A 45 W switch chip in a 1U router must stay under 100 °C in 65 °C ambient air. Fans draw air from front to rear across it.

Zero is the chip's centre and the top of its thermal pad; x runs across the air, y along it; mm.
- Chip and pad 37.5 square; the pad's top is 3.5 above the board. Memory chips 1.2 high stand beside the chip.
- Four shoulder screws at x ±44, y ±32: shoulder 4, head 7, each with a spring of 6.2 outer diameter. The springs need a seat 4 above the pad and together press with about 44 N.
- Cover 25.8 above the pad.
- Room: x -64 to 90, y -89 to 54.
- The sink must be free to settle flat on the chip.
- 3,000 a year.

Straight air and a constant section call for an extrusion. I use 6063-T6 aluminium, sawn to 80 mm, drilled and black anodised.

The base is 100.8 mm wide and 4 mm thick, which spreads heat from the 37.5 mm chip and puts the springs' seat at the right height. Its flat underside passes 2.3 mm above the memory chips. Fins rise to 24 mm and leave 1.8 mm under the cover.

Seventeen fins stand at 5.5 mm pitch, tapering from 1.8 mm at the root to 1.2 mm at the tip. Their flanks offer about 17 × 2 × 20 × 80 = 54,000 mm². The gaps of 3.7 mm or more keep the extrusion die's tongues stout.

Two fins are left out, at x ±44. The lanes are 9.2 mm wide at the root, so the 7 mm screw heads and the springs go in without any milling. The 4.5 mm holes are loose round the 4 mm shoulders, so the sink can tilt until it lies flat.

The part in CadQuery (millimetres):

```python
"""Switch heat sink."""

import cadquery as cq

SINK_BASE, FINS, FIN_PITCH, FIN_ROOT, FIN_TIP, SINK_HOLE = 4, 19, 5.5, 1.8, 1.2, 4.5
SWITCH_SINK = (8, 80, 24)


def row(count, pitch):
    return [pitch * (i - (count - 1) / 2) for i in range(count)]


def sink_holes(sink, at=(0, 0)):
    lane, length, _ = sink
    return [(at[0] + i * lane * FIN_PITCH, at[1] + j * (length / 2 - 8)) for i in (-1, 1) for j in (-1, 1)]


def sink_section(sink):
    """Corners of the extrusion; two fins are left out as lanes for the screws."""
    lane, _, height = sink
    fin = [(-FIN_ROOT / 2, SINK_BASE), (-FIN_TIP / 2, height), (FIN_TIP / 2, height), (FIN_ROOT / 2, SINK_BASE)]
    comb = [(x + u, z) for x in row(FINS, FIN_PITCH) if abs(x) != lane * FIN_PITCH for u, z in fin]
    return [(comb[0][0], 0), *comb, (comb[-1][0], 0)]


sink = SWITCH_SINK

body = cq.Workplane("XZ").polyline(sink_section(sink)).close().extrude(sink[1] / 2, both=True)

result = (
    body.copyWorkplane(cq.Workplane("XY", origin=(0, 0, sink[2])))
    .pushPoints(sink_holes(sink))
    .hole(SINK_HOLE)
)
```
